Design the pin that locks the tension of a spring door hinge. The fitter takes it out, winds the spring's cap and puts it back. Distances are from the barrel's axis, which the pin crosses squarely.

- Barrel: aluminium, walls from 6 to 8 mm on both sides. The entry wall may be tapped, to M3 at most; the far wall has a 2.5 mm hole.
- Cap between them: zinc plug of 11.88 mm with 2.5 mm cross holes. With the pin out, its hole can sit 0.45 mm out of line.
- Torque from the cap: up to 3.2 N m.
- The hinge is shipped with the spring slack, and the pin must stay in then too.
- It should lie flush on the entry side, within 0.1 mm.
- Only a small hand key is available on site.
- Indoors, some damp; 50,000 a year.

With the spring slack nothing grips a plain pin, so this one has a thread, 2 mm of M3 × 0.5 that fills the entry wall. Four turns free it.

The shank is 2.4 mm, which passes the tapped hole's 2.46 mm core and enters the cap and the far wall. It carries the torque in double shear: 3.2 N m over the 13.5 mm between its bearings in the walls is about 240 N, on 4.5 mm², or 53 MPa. Where the thread ends, its 3 mm shoulder meets the cap and sets the depth. The outer face then lies 0.06 mm below the barrel's surface.

A head would stand proud, so a hexagon socket for a 1.5 mm key is sunk 1.2 mm into the end. So small a socket would round out in soft steel. The pin is therefore cold formed from 23MnB4 and hardened after its thread is rolled, then zinc plated and passivated black.

The tip narrows to 1.5 mm over the last millimetre. It catches a hole up to 0.5 mm out of line and lifts the cap into place.

CAD program (CadQuery, mm):

```python
"""Tension pin. Screwed in flush, until its shoulder meets the adjusting cap; the socket's face is at z = 0."""

import math

import cadquery as cq

BARREL_D = 16
PIN_L = BARREL_D
PIN_D = 2.4
TIP_D, TIP_L = 1.5, 1  # finds a seated cap's hole and draws it into line
THREAD_D = 3
THREAD_L = 2
SOCKET_AF, SOCKET_DEPTH = 1.55, 1.2  # for a 1.5 mm hex key, ISO 2936

pin = (
    cq.Workplane("XZ")
    .polyline(
        [
            (0, 0),
            (THREAD_D / 2, 0),
            (THREAD_D / 2, -THREAD_L),
            (PIN_D / 2, -THREAD_L),
            (PIN_D / 2, -PIN_L + TIP_L),
            (TIP_D / 2, -PIN_L),
            (0, -PIN_L),
        ]
    )
    .close()
    .revolve(360, (0, 0), (0, 1))
)
socket = cq.Workplane("XY").polygon(6, SOCKET_AF / math.cos(math.pi / 6)).extrude(-SOCKET_DEPTH)

result = pin.cut(socket)
```
